Hoses have to join the thin walls of a nitrogen cabinet at two places: where purge gas enters the fan's housing, and where a pressure sensor taps the storage chamber. One part serves both, 240 a year. Each wall is 1.5 mm stainless sheet with a 24.2 mm hole, and the part is set in from outside and welded. It takes a push-in fitting with a G1/8 stud, 6 mm long, and a 13 mm hexagon that seats on the part's outer face. At the housing there is 86 mm of room outside the wall, of which the fitting needs 21. The joint must be gas-tight and leave nothing on the inside that collects dirt; up to 50 L/min of dry nitrogen passes.

A G1/8 thread has a 0.907 mm pitch, so 1.5 mm of sheet cannot hold it. I turn a boss from 304 bar, which welds to the wall without a change of alloy.

A spigot, 24 mm in diameter and 1.5 mm long, centres it in the hole and ends flush with the wall's inner face, so there is no step inside. The 28 mm body forms a shoulder that rests on the sheet and gives the outer weld an edge to run round. That weld alone would miss the brief: it leaves a slit round the spigot, 0.1 mm wide and 1.5 mm deep, which is open to the inside and collects dirt. So the spigot's rim is also fused to the sheet all round from inside, without filler, and dressed flush. This seam makes the joint gas-tight, and the outer weld keeps a short gap, so that no air is trapped between the two. The inside is hard to reach later, so I ask the designers of housing and chamber to have the part welded in while the sheet is still loose.

The body is 20 mm high for the sake of the thread. That is cut 9 mm deep from the outer end, enough for the 6 mm stud, and stops 11 mm above the sheet. Welding heat then has little chance to distort it. Below it the bore continues at the 8.8 mm tapping size, wide enough not to throttle the gas. The flat outer face is broad enough for the fitting's hexagon to seal on. With the fitting, the whole stands 41 mm out.

CAD program (CadQuery, mm):

```python
"""Purge socket."""

import cadquery as cq

SHEET = 1.5
G8, G8_PITCH = 9.728, 0.907  # ISO 228 G1/8
BREAK = 0.5  # chamfer on turned ends
SPIGOT_D, BOSS_D = 24, 28  # the spigot in the wall's hole, and the body outside it
SOCKET_H = 20
G8_IN = 9


def tap_drill(d, pitch):
    return round((d - pitch) * 20) / 20


socket = (
    cq.Workplane("XY")
    .circle(BOSS_D / 2)
    .extrude(SOCKET_H)
    .faces(">Z")
    .edges()
    .chamfer(BREAK)
    .faces("<Z")
    .workplane()
    .circle(SPIGOT_D / 2)
    .extrude(SHEET)  # ends flush inside, where its rim is fused to the wall
    .faces(">Z")
    .workplane()
    .cboreHole(tap_drill(G8, G8_PITCH), G8, G8_IN)
)

result = socket
```
